Please design the sheet for the armature core of a two-pole, 12 V wiper motor.

The core is 36 mm long and turns in a 45 mm magnet bore with 0.5 mm of air gap. It is pressed onto a steel shaft with a 10.1 mm knurl. The winding has 12 coils in 12 slots, of 0.64 mm wire, wound in place through the slot mouths. An insulator covers each end of the core.

Each pole gives 0.73 mWb over a magnet arc of 130 degrees. The core turns at up to 4,000 rpm and passes on up to 1.1 N·m. It must travel from the press to the shaft as one solid pack. The motor is built 500,000 times a year; multiply by your count of sheets.

Thirty-six sheets of 1 mm make the core, 18 million a year, so everything must come from one progressive die. The material is DC01 strip. Thinner sheet would lose less to eddy currents, but at 67 cycles a second I accept that for half the number of 0.5 mm pieces.

The outside is 44 mm. The teeth are parallel, 2.8 mm wide. Some 4.3 of them stand under a magnet, so they carry 0.73 mWb / (4.3 x 2.8 x 36 mm²) = 1.7 T, close to saturation but not past it. Slot mouths of 2.2 mm let the wire in, and the tooth tips hold it.

Three half-sheared dimples on an 8.3 mm radius lock each sheet to the next. Their pegs are 2.04 mm and the pits 2.0 mm, a press fit; the grip needs checking on first samples. If every sheet had pegs, each pack would also lock to the one before it in the die. So in one sheet of every 36 the die pierces three 2.0 mm holes right through in place of the dimples: the first sheet of each pack, whose pegs would otherwise stand 0.5 mm out of it. The second sheet's pegs grip in these holes. The program draws the common sheet, or the first one when END_SHEET is True. The dimples sit in line with teeth, where the iron is widest, and leave more than 1 mm of metal all round.

The part in FreeCAD (millimetres):

```python
"""Lamination. Half-sheared dimples lock the sheets into one pack as they leave the die: each peg is tight in the next sheet's pit."""

from math import cos, pi, tan

import FreeCAD as App
import Part
from FreeCAD import Vector

PRESS_FIT = 0.04
SLOTS = 12
STACK_D = 44
STACK_BORE = 10
SHEET_T = 1
TOOTH_W, SLOT_FOOT, SLOT_TOP, SLOT_MOUTH = 2.8, 10.5, 19.5, 2.2
DIMPLES, DIMPLE_R, DIMPLE_D, DIMPLE_H = 3, 8.3, 2, 0.5
END_SHEET = False  # True draws the first sheet of each pack: holes for dimples, so that it can't lock to the pack before

Z = Vector(0, 0, 1)


def slot_outline():
    """One armature slot along x, between parallel teeth."""
    side = lambda x: x * tan(pi / SLOTS) - (TOOTH_W / 2) / cos(pi / SLOTS)
    half = [
        (SLOT_FOOT, side(SLOT_FOOT)),
        (SLOT_TOP, side(SLOT_TOP)),
        (SLOT_TOP + 1, SLOT_MOUTH / 2),
        (STACK_D / 2 + 1.5, SLOT_MOUTH / 2),
    ]
    return [(x, -y) for x, y in half] + half[::-1]


def upright_edges(shape, x):
    return [
        e
        for e in shape.Edges
        if e.BoundBox.ZLength > SHEET_T / 2 and abs(e.CenterOfMass.x - x) < 0.001
    ]


def dimples(d, h):
    cylinder = Part.makeCylinder(d / 2, h, Vector(DIMPLE_R, 0, 0))
    return [cylinder.rotated(Vector(), Z, i * 360 / DIMPLES) for i in range(DIMPLES)]


points = [Vector(x, y, 0) for x, y in slot_outline()]
slot = Part.Face(Part.makePolygon(points + points[:1])).extrude(Z * SHEET_T)
slot = slot.makeFillet(0.5, upright_edges(slot, SLOT_FOOT))
slot = slot.makeFillet(0.8, upright_edges(slot, SLOT_TOP))

star = Part.makeCylinder(STACK_D / 2, SHEET_T).cut(Part.makeCylinder(STACK_BORE / 2, SHEET_T))
for i in range(SLOTS):
    star = star.cut(slot.rotated(Vector(), Z, (i + 0.5) * 360 / SLOTS))

pegs = dimples(DIMPLE_D + PRESS_FIT, SHEET_T + DIMPLE_H)
pits = dimples(DIMPLE_D, SHEET_T if END_SHEET else DIMPLE_H)

result = (star if END_SHEET else star.multiFuse(pegs)).cut(pits).removeSplitter()
Part.show(result)
```
